If a robot joint overruns, a hardened pin on its reducer must meet something solid. That is this block, fixed in a cast aluminium link.

From the floor of its pocket, x along the pin's path:
- Pocket 38 x 14 with round ends, 14 deep, in the floor of a groove 17 wide and 9 deep.
- Two M6 threads in the pocket's floor at x = ±12.
- The pin, up to Ø14, sweeps through the groove and stays 1.5 above its floor. The part must stay below the groove's rim.
- In three of the four places a urethane buffer, Ø14 with a stem Ø11 x 4, plugs in above each screw.
- Worst joint: 2200 N m at a radius of 82, so 27 kN along x, from either side.
- The casting bears 150 N/mm².
- 600 a year, changed after a crash.

27 kN is too much for two M6 screws in shear, so the pocket takes it. The foot fills the pocket with 0.1 of play and presses on its end: 26 800 / (13.9 x 14) = 138 N/mm² on average, close to what the casting bears. The screws stop it tipping: 26.8 kN x 12 / 31 is about 10 kN on the far one.

A nose 9 wide stands 8.5 above the foot, half a millimetre under the groove's rim. The pin meets it about 5 above its root, which bends it with 26 800 x 5 / 188 mm³ = 710 N/mm². Beside each screw's counterbore only 56 mm² of the foot are left, at 26 800 / 56 = 480 N/mm². Tempered 42CrMo4 yields at around 750, so it holds with little in hand.

It is milled from flat bar in two set-ups. The counterbores are Ø11 and 10.5 deep: the M6 head takes 6, and the buffer's stem plugs into the rest.

CAD program (build123d, mm):

```python
"""Stop block."""

import math
from typing import NamedTuple
from build123d import *

G18, G18_PITCH = 9.73, 0.907  # G1/8 port
PITCH = {2.5: 0.45, 3: 0.5, 4: 0.7, 5: 0.8, 6: 1, 8: 1.25, 10: 1.5, 12: 1.75, 16: 2, G18: G18_PITCH}
CLEAR = {2.5: 2.9, 3: 3.4, 4: 4.5, 5: 5.5, 6: 6.6, 8: 9, 10: 11, 12: 13.5, 16: 17.5}
SINK = {3: 6.5, 4: 8, 5: 9.5, 6: 11, 8: 14, 10: 18}
STOP_OUT = 9
STOP_FOOT = (38, 14, 14)
STOP_NOSE = 9
STOP_SCREWS = (-12, 12)
UP = (Align.CENTER, Align.CENTER, Align.MIN)


def on(face, points):
    return [face * Pos(x, y) for x, y in points]


def chamfered(points):
    """An outline whose corners (r, z, c) are chamfered by c."""
    out = []
    for k, (r, z, *c) in enumerate(points):
        for other in (points[k - 1], points[(k + 1) % len(points)]) if c else ():
            way = Vector(other[0] - r, other[1] - z).normalized()
            out.append((r + way.X * c[0], z + way.Y * c[0]))
        out += [] if c else [(r, z)]
    return out


def turned(outline, at=Location(), mode=Mode.ADD):
    with BuildSketch(Plane.XZ) as half:
        Polygon(*chamfered(outline), align=None)
    revolve(half.sketch.moved(at), Axis(at.position, Plane(at).z_dir), mode=mode)


class Holes(NamedTuple):
    """Like holes, with z out of the metal at each mouth. kind: plain, tapped (blind), threaded (through), reamed (blind) or fitted (reamed through)."""
    places: list
    d: float
    depth: float
    kind: str = "plain"
    sink: tuple = ()  # counterbore: diameter, depth
    cone: float = 0  # countersink: diameter
    fine: float = 0  # pitch, if not coarse

    pitch = property(lambda s: s.fine or PITCH[s.d])
    core = property(lambda s: round((s.d - (s.pitch if s.kind in ("tapped", "threaded") else 0.2 * (s.kind in ("reamed", "fitted")))) * 20 + 0.01) / 20)
    drilled = property(lambda s: s.depth + (round(2.5 * s.pitch, 1) if s.kind == "tapped" else 0.6 if s.kind == "reamed" else 0))

    def seats(self):
        """Where the screws' heads bear."""
        return [p * Pos(0, 0, -self.sink[1] if self.sink else 0) for p in self.places]

    def threads(self):
        return [{"male": False, "d": self.d, "pitch": self.pitch, "from": list(p.position), "to": list((p * Pos(0, 0, -self.depth)).position)} for p in self.places]


def drill(*patterns, points=True):
    """Cuts the holes; blind ones go on at the drill's size and end in its point of 140 degrees."""
    for h in patterns:
        mouth = [(h.sink[0] / 2, 0), (h.sink[0] / 2, -h.sink[1]), (h.d / 2, -h.sink[1])] if h.sink else [(h.cone / 2, 0), (h.d / 2, (h.d - h.cone) / 2)] if h.cone else [(h.d / 2, 0)]
        blind = points and h.kind in ("tapped", "reamed")
        foot = [(h.core / 2, -h.depth), (h.core / 2, -h.drilled), (0, -h.drilled - h.core / 2 * math.tan(math.radians(20)))] if blind else [(0, -h.depth)]
        with BuildPart(mode=Mode.PRIVATE) as tool:
            turned([(0, 0), *mouth, (h.d / 2, -h.depth), *foot])
        with Locations(*h.places):
            add(tool.part, mode=Mode.SUBTRACT)


STOP_BLOCK_HOLES = Holes(on(Pos(0, 0, STOP_FOOT[2]), [(x, 0) for x in STOP_SCREWS]), CLEAR[6], STOP_FOOT[2], sink=(SINK[6], 10.5))
STOP_BLOCK = (STOP_FOOT[0] - 0.1, STOP_FOOT[1] - 0.1, STOP_FOOT[2] + STOP_OUT - 0.5)  # over all, with its play in the pocket

length, width, height = STOP_BLOCK
with BuildPart() as block:
    with BuildSketch():
        SlotOverall(length, width)
    extrude(amount=STOP_FOOT[2])
    chamfer(block.faces().sort_by(Axis.Z)[0].edges(), 0.5)
    with Locations((0, 0, STOP_FOOT[2])):
        Box(STOP_NOSE, width, height - STOP_FOOT[2], align=UP)
    drill(STOP_BLOCK_HOLES)

result = block.part
```
